One finger moves this piece to clear a magnetic drawing board, carrying a 6 × 111 × 3.5 mm magnet strip behind the screen over 164 mm with no more than 5 N; it must stay put when the board hangs. From its sliding face (z = 0) and the screen's centre, it runs in a groove 208 × 10.4 mm, centred at y = −67.3, with its mouth at z = −0.5 and floor at −9.7. The panel's back is at z = 5.0 over |y| < 58, a fixed seat lies at z = 3.2 beyond that, as far as the frame's front edge at y = −74.5, a wall stands at y = 62.5, and the finger reaches it from y = −91 to −75. Children may pull it forward or up with 90 N and push it on its stops with 50 N, and 200,000 are made yearly.

Knob, neck, foot and arm are one ABS injection moulding, so a 90 N pull meets no joint. The neck is 15 mm wide and 2.7 mm thick, which leaves 0.5 mm under the seat. Lifted at the grip, 8 mm in front of the frame's edge, it sees 90 × 8 / 18.2 = 40 MPa, just under ABS's yield of about 42, so it needs a pull test.

The foot is 44 mm long against jamming and reaches 8.5 mm into the groove, so that lifting does not free it. Two leaves, 13 mm long and moulded 0.5 mm beyond the groove's wall, give the drag that holds it.

The magnet lies in an open channel with a 1.1 mm floor. The rounded walls end at z = 4.7, 0.1 mm above the magnet and 0.3 mm under the panel. A toe at the far end runs under the seat with 0.2 mm of play and keeps the arm down.

The model, in CadQuery:

```python
"""Slider. Knob, neck, foot and arm in one piece; z = 0 is the face that slides."""

from math import radians, tan
import cadquery as cq

DRAFT = 1
INSIDE_R = 0.5
PLAY = 0.25
BRIDGE_Y = -74.5
BEZEL_Z = 24.5
WINDOW_H = 108
KNOB_Y, KNOB_W, KNOB_L, KNOB_T, KNOB_CROWN = -81, 20, 16, 2.2, 2.8
GRIP_Y, GRIP_W, GRIP_R, CREASE = -82.2, 5.6, 7.5, 0.25
STRIP_W, STRIP_L, STRIP_T, STRIP_SUNK = 6, WINDOW_H + 3, 3.5, 0.1  # 250 mT grade, 350 gauss at the screen
STRIP_Z = 1.1  # the floor of the magnet's channel
ARM_W, ARM_FLOOR, NECK_T, TOE_L, RUNNER_R, LIFT = 10, 1.5, 3, 4, 0.6, 0.2
NECK_W = 15
NECK_ROOM = 0.5  # between the neck and the bridge
FOOT_Y, FOOT_L, FOOT_W, FOOT_BAR, FOOT_DROP, GUIDE_PLAY = -67.5, 44, 10, 3, 9, 0.4
LEAF_L, LEAF_T, LEAF_DROP, LEAF_PRESS, BUMP_D = 13, 1.2, 5, 0.5, 2.4  # each leaf presses with 1.5 N
ARM_T = STRIP_Z + STRIP_T + STRIP_SUNK


def block(z0, z1, width, length=None, radius=0.0, at=(0, 0), angle=DRAFT, edge=0.0):
    """A rectangle with round corners, or a circle if only the width is given, extruded from z0 to z1
    with draft (negative: it widens toward z1) and an edge radius at the narrow end."""
    if angle < 0:  # start from the wide end
        grow = abs(z1 - z0) * tan(radians(-angle))
        width, length, radius = width + 2 * grow, length + 2 * grow, radius and radius + grow
        z0, z1, angle = z1, z0, -angle
    sketch = cq.Sketch().circle(width / 2) if length is None else cq.Sketch().rect(width, length)
    if radius:
        sketch = sketch.vertices().fillet(radius)
    plane = cq.Plane(origin=(*at, z0), xDir=(1, 0, 0), normal=(0, 0, z1 - z0))
    solid = cq.Workplane(plane).placeSketch(sketch).extrude(abs(z1 - z0), taper=angle)
    if edge:
        solid = solid.faces(">Z" if z1 > z0 else "<Z").edges().fillet(edge)
    return solid


def recess(floor, width, length, radius=0.0, at=(0, 0), edge=0.0):
    """A pocket that is open upward."""
    return block(floor, BEZEL_Z + 1, width, length, radius, at, -DRAFT, edge)


def foot_part(width, length=None, radius=0.0, at=(0, 0), angle=DRAFT, lead_in=0.0, drop=FOOT_DROP):
    """A part of the slider's foot, drafted both ways from the sliding face."""
    upper = block(0, ARM_FLOOR, width, length, radius, at, angle)
    return upper.union(block(0, -drop, width, length, radius, at, angle, lead_in))


neck, arm = KNOB_Y + KNOB_L / 2 - NECK_T, STRIP_L / 2 + PLAY + ARM_FLOOR
back, leaf_tip = FOOT_Y + FOOT_W / 2, FOOT_L / 2 - FOOT_BAR - LEAF_L
grow = FOOT_DROP * tan(radians(DRAFT))
foot = (
    foot_part(FOOT_L, FOOT_W, 1, (0, FOOT_Y), lead_in=INSIDE_R)
    .cut(foot_part(FOOT_L - 2 * FOOT_BAR, FOOT_W - FOOT_BAR - LEAF_T, 1, (0, FOOT_Y + (FOOT_BAR - LEAF_T) / 2), -DRAFT))
    .cut(foot_part(2 * leaf_tip, FOOT_W, at=(0, back), angle=-DRAFT))
    # only the foot's frame reaches deep into the groove, where it cocks and holds if the knob is lifted
    .cut(block(-FOOT_DROP, -LEAF_DROP, FOOT_L - 2 * FOOT_BAR + 2 * grow, FOOT_W + 2 * grow, at=(0, back)))
)
for side in (-1, 1):
    bump = (side * (leaf_tip + BUMP_D / 2), back + GUIDE_PLAY + LEAF_PRESS - BUMP_D / 2)
    foot = foot.union(foot_part(BUMP_D, at=bump, lead_in=0.9, drop=LEAF_DROP))

# oval pad that sweeps up toward the grip and falls to front and back from a crease
section = (
    cq.Sketch()
    .polygon([
        (-KNOB_W / 2 - 1, 0),
        (KNOB_W / 2 + 1, 0),
        (KNOB_W / 2 + 1, KNOB_T - 0.2),
        (KNOB_W / 4, KNOB_T + 0.4),
        (0, KNOB_T + 2.2),
        (-KNOB_W / 4, KNOB_T + 0.4),
        (-KNOB_W / 2 - 1, KNOB_T - 0.2),
        (-KNOB_W / 2 - 1, 0),
    ])
    .vertices(">>Y[-2]")
    .fillet(8)
)
half = KNOB_L / 2 + 2
side_view = (
    cq.Workplane("YZ", origin=(0, GRIP_Y, 0))
    .polyline([(-half, 0), (half, 0), (half, KNOB_T), (0, KNOB_T + KNOB_CROWN), (-half, KNOB_T)])
    .close()
    .extrude(KNOB_W, both=True)
)
oval = (
    cq.Workplane("XY", origin=(0, KNOB_Y, 0))
    .ellipse(KNOB_W / 2, KNOB_L / 2)
    .workplane(offset=GRIP_R)
    .ellipse(KNOB_W / 2 - 0.3, KNOB_L / 2 - 0.3)
    .loft(ruled=True)
)
slider = (
    cq.Workplane("XZ", origin=(0, GRIP_Y, 0))
    .placeSketch(section)
    .extrude(KNOB_L, both=True)
    .union(cq.Workplane("XZ", origin=(0, GRIP_Y, CREASE)).placeSketch(section).extrude(CREASE, both=True))
    .intersect(side_view)
    .intersect(oval)
)

# half-round grip, with the crease across its top
grip = (
    cq.Sketch()
    .push([(0, GRIP_R / 2)])
    .trapezoid(GRIP_W, GRIP_R, 86)
    .reset()
    .vertices(">Y")
    .fillet(1.6)
)
slider = slider.union(
    cq.Workplane("XY", origin=(0, GRIP_Y, 0)).placeSketch(grip).revolve(180, (0, 0, 0), (1, 0, 0))
).cut(
    cq.Workplane("YZ", origin=(0, GRIP_Y, GRIP_R + CREASE)).circle(2 * CREASE).extrude(GRIP_W / 2, both=True)
)

# core of the grip; neck and toe, which run under the panel's seat; foot with two friction leaves
throat = (
    cq.Workplane("XY")
    .polyline([
        (NECK_W / 2, neck),
        (NECK_W / 2, back - FOOT_W + FOOT_BAR),
        (ARM_W / 2, back - FOOT_BAR),
        (-ARM_W / 2, back - FOOT_BAR),
        (-NECK_W / 2, back - FOOT_W + FOOT_BAR),
        (-NECK_W / 2, neck),
    ])
    .close()
    .extrude(NECK_T + LIFT - NECK_ROOM, taper=DRAFT)
)
slider = (
    slider.cut(block(0, GRIP_R - 3, GRIP_W - 2 * ARM_FLOOR, GRIP_R + 1, 1, (0, GRIP_Y), angle=2))
    .union(block(0, NECK_T, ARM_W, arm + TOE_L - neck, 1, (0, (arm + TOE_L + neck) / 2)))
    .union(throat)
    .union(foot)
)

# the neck and the knob's heel are lowered where they pass under the bridge
heel = BRIDGE_Y - GUIDE_PLAY
slider = slider.cut(
    recess(NECK_T + LIFT - NECK_ROOM, KNOB_W, -arm - heel, at=(0, (heel - arm) / 2), edge=INSIDE_R)
)

# channel for the magnet: its rounded walls stand above it, and are all that the panel can touch
slider = (
    slider.union(block(0, ARM_T, ARM_W, 2 * arm, 1))
    .cut(recess(STRIP_Z, STRIP_W + 2 * PLAY, STRIP_L + 2 * PLAY, 0.4))
    .faces(cq.NearestToPointSelector((0, 0, ARM_T)))
    .edges()
    .fillet(RUNNER_R)
)

result = slider
```
